- Tread of an indoor robot's driven wheel, on hard airport floors.
- The axle is 70 mm above the floor.
- Seat: a metal drum, 125 mm in diameter at a shoulder of 129 mm, narrowing by 1° a side over the next 32 mm. The shoulder is the datum, and the tyre goes on toward it.
- Load: up to 80 N on the wheel. Motor torque peaks at 6 N m; braking is 1.2 N m.
- The robot turns on the spot, so the tread also scrubs sideways.
- Speed 1 m/s, eight hours a day.
- 4,000 pieces a year.

A driven tread that scrubs all day needs wear resistance more than softness, so I take TPU, injection moulded as a plain ring.

The axle height sets the outside at 140 mm, which leaves about 7.7 mm of tread over the drum at the crown. The ring is 28 mm wide and starts at the shoulder. Its bore follows the drum's 1° cone with 0.03 mm a side for adhesive, so it slides on freely and closes only at the end.

The bond has little to do: 6 N m at 62 mm is 97 N on about 11,000 mm², or 0.01 MPa.

The tread is crowned by 1.5 mm. The wheel then stands on its middle, and turning on the spot drags a narrow strip rather than two edges. The outer corners are rounded to 3 mm. The mould parts at the crown, where the diameter is largest.

CAD program (build123d, mm):

```python
"""Tyre, about the axle as z. The shoulder is at z = 3, and the drum narrows toward +z."""

import math
from build123d import *

DRAFT = math.tan(math.radians(1))
WHEEL_D = 140
TYRE_Z = (3, 31)
DRUM_D = 125
SHIELD_T = 3
DRUM_R = DRUM_D / 2


def drum_r(z):
    """The drum's outside, with its draft."""
    return DRUM_R - (z - SHIELD_T) * DRAFT


low, high = TYRE_Z
with BuildPart() as tyre:
    with BuildSketch(Plane.XZ) as section:
        with BuildLine():
            Polyline((WHEEL_D / 2 - 1.5, low), (drum_r(low) + 0.03, low), (drum_r(high) + 0.03, high), (WHEEL_D / 2 - 1.5, high))
            ThreePointArc((WHEEL_D / 2 - 1.5, high), (WHEEL_D / 2, (low + high) / 2), (WHEEL_D / 2 - 1.5, low))
        make_face()
        fillet(section.vertices().sort_by(Axis.X)[-2:], 3)
    revolve(axis=Axis.Z)

result = tyre.part
```
